- **Job:** the fixed half of a toggle latch. It is screwed to a panel and carries the hand lever's pivot.
- **Datum:** x from the centre line, y backwards from the pivot, z up from the panel.
- **Panel:** two M4 screws at x = ±18, y = 11.
- **Pivot:** a 2.5 mm pin along x at z = 5.5, turning in this part.
- **Lever:** two flanges straddle this part, 13 mm apart inside and 16 mm outside. Shut, its top's underside is at z = 10 from y = 4.2 back, and its heels rest at z = 1.5 from y = 9.2 to 14.6. Opened by 94 degrees, a 6.4 mm wide lip needs a stop at y = -4.9, z = 9.5.
- **Wire ends:** 2 mm thick, between the flanges, swinging with the lever at 9.4 mm from the pivot.
- **Loads:** 325 N forwards on the pivot; 200 N down through the heels.
- **Use:** indoors, some damp. 300,000 a year.

The lever needs a pivot inside its flanges, a stop above and a landing on each side. A hat section gives all three from one strip: DC01, 1.5 mm, made in a progressive die and zinc plated.

The bridge is 12.4 mm wide, which leaves 0.3 mm beside each flange. Its top at z = 9.5 is the open stop, and it runs forward to y = -5.4 to catch the lip. It ends at y = 6, where its top corner is 7.2 mm from the pivot; the wire ends sweep no closer than 8.4 mm.

The wings run on to y = 15.3 under the heels. The 14 mm notch between them starts just outside the foot bends and leaves 1 mm of each flange's thickness to land on. The wings' front edge is 16.4 mm ahead of the screws, so the pull lifts at the screws with only 325 × 5.5 / 16.4 = 109 N.

The 2.7 mm pivot holes end 0.4 mm below the upper bends. A 1.6 mm relief runs from each into the bend, so that bending doesn't pull the hole oval.

The part in CadQuery (millimetres):

```python
"""Base."""

import math
import cadquery as cq

T = 1.5  # mild steel strip of base, lever and keeper
BEND_R = 0.75  # inside radius of the square bends
CORNER_R = 0.75  # corners of the blanks
FIX_D = 4.3  # clearance hole for an M4 screw
PIVOT_Z = 5.5
BASE_PITCH, BASE_HOLE_Y, BASE_FRONT = 36, 11, -5.4
WING_R, WING_TOE = 4.3, 8.7  # the round tip, and where the slanting edge starts
BRIDGE_W, BRIDGE_H = 12.4, 9.5
BRIDGE_REAR, NOTCH_W = 6, 14  # the loop's ends come down behind the bridge
CARRIER_W, MARK_W = 6, 0.8  # the bridge is cut from the strip between two shallow marks
WALL_HOLE_D = 2.7  # the rivet turns in it
NECK_W, NECK_ANGLE = 1.6, 55  # a relief runs from each rivet hole so far up the bend, which would else swell and pull it oval
RELIEF_L = 0.1
OUTER_R = BEND_R + T
BASE_REAR = BASE_HOLE_Y + WING_R
WING_REACH = cq.Vector(BASE_PITCH / 2 - WING_TOE, BASE_HOLE_Y - BASE_FRONT, 0)
WING_SLANT = math.atan2(WING_REACH.y, WING_REACH.x) - math.asin(WING_R / WING_REACH.Length)  # radians


def wing():
    """The right wing from above, front to rear."""
    slant_x, slant_y = math.cos(WING_SLANT), math.sin(WING_SLANT)
    toe = CORNER_R * math.tan(WING_SLANT / 2)  # from the toe's corner to the ends of its arc
    return (
        cq.Workplane("XY")
        .moveTo(0, BASE_FRONT)
        .lineTo(WING_TOE - toe, BASE_FRONT)
        .tangentArcPoint((WING_TOE + toe * slant_x, BASE_FRONT + toe * slant_y), relative=False)
        .lineTo(BASE_PITCH / 2 + WING_R * slant_y, BASE_HOLE_Y - WING_R * slant_x)
        .tangentArcPoint((BASE_PITCH / 2, BASE_REAR), relative=False)
        .lineTo(NOTCH_W / 2 + CORNER_R, BASE_REAR)
        .tangentArcPoint((NOTCH_W / 2, BASE_REAR - CORNER_R), relative=False)
        .lineTo(NOTCH_W / 2, BRIDGE_REAR + CORNER_R)
        .tangentArcPoint((NOTCH_W / 2 - CORNER_R, BRIDGE_REAR), relative=False)
        .lineTo(0, BRIDGE_REAR)
        .close()
        .extrude(BRIDGE_H)
    )


def hat(inset):
    """The space under the base's upper face (inset 0) or its lower face (inset T)."""
    wall, foot, top = BRIDGE_W / 2 - inset, T - inset, BRIDGE_H - inset
    top_r, foot_r = OUTER_R - inset, BEND_R + inset
    return (
        cq.Workplane("XZ")
        .moveTo(0, top)
        .lineTo(wall - top_r, top)
        .tangentArcPoint((wall, top - top_r), relative=False)
        .lineTo(wall, foot + foot_r)
        .tangentArcPoint((wall + foot_r, foot), relative=False)
        .lineTo(BASE_PITCH, foot)
        .lineTo(BASE_PITCH, -T)
        .lineTo(0, -T)
        .close()
        .extrude(BASE_REAR, both=True)
        .mirror("YZ", union=True)
    )


# bridge, walls and wings
base = hat(0).cut(hat(T))

# outline, marks and fixing holes
marks = (
    cq.Workplane("XY", origin=(0, BASE_FRONT, 0))
    .rarray(CARRIER_W + MARK_W, 1, 2, 1)
    .rect(MARK_W, 2 * RELIEF_L)
    .extrude(BRIDGE_H)
)
fixing_holes = (
    cq.Workplane("XY", origin=(0, BASE_HOLE_Y, 0))
    .rarray(BASE_PITCH, 1, 2, 1)
    .circle(FIX_D / 2)
    .extrude(BRIDGE_H)
)
outline = wing().mirror("YZ", union=True).cut(marks).cut(fixing_holes)
base = base.intersect(outline)

# rivet holes
rivet_holes = (
    cq.Workplane("YZ", origin=(0, 0, PIVOT_Z))
    .circle(WALL_HOLE_D / 2)
    .extrude(BRIDGE_W, both=True)
)
base = base.cut(rivet_holes)

# their reliefs
neck_cos, neck_sin = math.cos(math.radians(NECK_ANGLE)), math.sin(math.radians(NECK_ANGLE))
neck_end = cq.Plane(
    origin=(BRIDGE_W / 2 - OUTER_R, 0, BRIDGE_H - OUTER_R),
    xDir=(neck_sin, 0, -neck_cos),
    normal=(neck_cos, 0, neck_sin),
)
neck = (
    cq.Workplane(neck_end)
    .workplane(offset=OUTER_R)
    .center(NECK_W, 0)
    .slot2D(2 * NECK_W, NECK_W)
    .extrude(-2 * T)
)
base = base.cut(neck).cut(neck.mirror("YZ"))

result = base
```
